A robot's controller cabinet, about 150 kg with its contents, stands on this plinth above a vehicle's chassis. Datum: the middle of the front bottom edge of the cabinet's floor, x to the rear; mm. The cabinet's sill and door stand out 24 in front of it.

- Cabinet floor: 535 deep, 782 wide, with 6.6 holes at x 150 and 480, y ±350. Its screws can only be reached from inside the cabinet.
- Cable opening in that floor: x 13 to 83, y −315 to 205. The cables go on down into the chassis.
- The chassis' top lies 270 below; the plinth is welded to the tubes that lie under its two sides.
- Separate plates close the front, from x −24 to −20, and the rear, from 531 to 535.
- The vehicle jolts over dock lips.
- Painted with the chassis. 20 a year.

Top and two sides in one folded piece leave only the ends to close. The plinth is an upturned channel of 4 mm steel, 782 mm wide, 270 mm high and 551 mm long. It fits exactly between the two end plates and is thick enough to weld to a chassis.

The cabinet's sides stand right above the plinth's, so the weight goes almost straight down into the walls and hardly bends the top. The screws, 41 mm in from the sides, only hold the cabinet down. The end plates keep the channel from leaning when the vehicle jolts.

Nobody can hold a nut under the top once it is welded down. So its four holes are 8.7 mm, for M6 clinch nuts that are pressed in first. The cable opening repeats the one in the cabinet's floor, 70 x 520 mm, with corners rounded to 20 mm for an edge trim.

The model, in FreeCAD:

```python
"""Controller plinth."""

import FreeCAD as App
import Part
from FreeCAD import Vector

CLINCH = {4: (5.4, 7.9, 2), 6: (8.7, 11, 4)}  # self-clinching nuts: hole, body, height
FRAME_TOP = 480
NUT_HOLE = CLINCH[6][0]
DOOR_DEPTH = 24
PLINTH_T = 4
CONTROLLER_AT = Vector(-1708, -134, 750)
PLINTH_HEIGHT = CONTROLLER_AT.z - FRAME_TOP
CABINETS = {
    "Controller": dict(size=(535, 782, 960), feet=[(x, y) for x in (150, 480) for y in (-350, 350)], hatch=(48, -55, 70, 520)),
}


def block(x0, x1, y0, y1, z0, z1, r=0):
    """A block; r rounds its edges along Z."""
    box = Part.makeBox(x1 - x0, y1 - y0, z1 - z0, Vector(x0, y0, z0))
    if r:
        box = box.makeFillet(r, [e for e in box.Edges if e.BoundBox.ZLength > 1])
    return box


def bent(box, r):
    """Rounds the two top edges along X of a block centred on y = 0."""
    top = box.BoundBox.ZMax
    edges = [e for e in box.Edges if abs(e.CenterOfMass.z - top) < 0.01 and abs(e.CenterOfMass.y) > 1]
    return box.makeFillet(r, edges)


def folded(wide, height, t, x0, x1):
    """Sheet of thickness t folded down at both sides, bent with an inside radius of 1.5 t, from x0 to x1."""
    outside = bent(block(x0, x1, -wide / 2, wide / 2, -height, 0), 2.5 * t)
    inside = bent(block(x0 - 10, x1 + 10, t - wide / 2, wide / 2 - t, -height - 10, -t), 1.5 * t)
    return outside.cut(inside)


def drilled(spots, d, depth):
    return [Part.makeCylinder(d / 2, depth + 2, Vector(x, y, -depth - 1)) for x, y in spots]


def hatch(x, y, long, wide):
    return block(x - long / 2, x + long / 2, y - wide / 2, y + wide / 2, -10, 10, r=20)


cabinet = CABINETS["Controller"]
deep, wide, _ = cabinet["size"]
plinth = folded(wide, PLINTH_HEIGHT, PLINTH_T, PLINTH_T - DOOR_DEPTH, deep - PLINTH_T)
for hole in drilled(cabinet["feet"], NUT_HOLE, PLINTH_T):
    plinth = plinth.cut(hole)
plinth = plinth.cut(hatch(*cabinet["hatch"]))

result = plinth.removeSplitter()
Part.show(result)
```
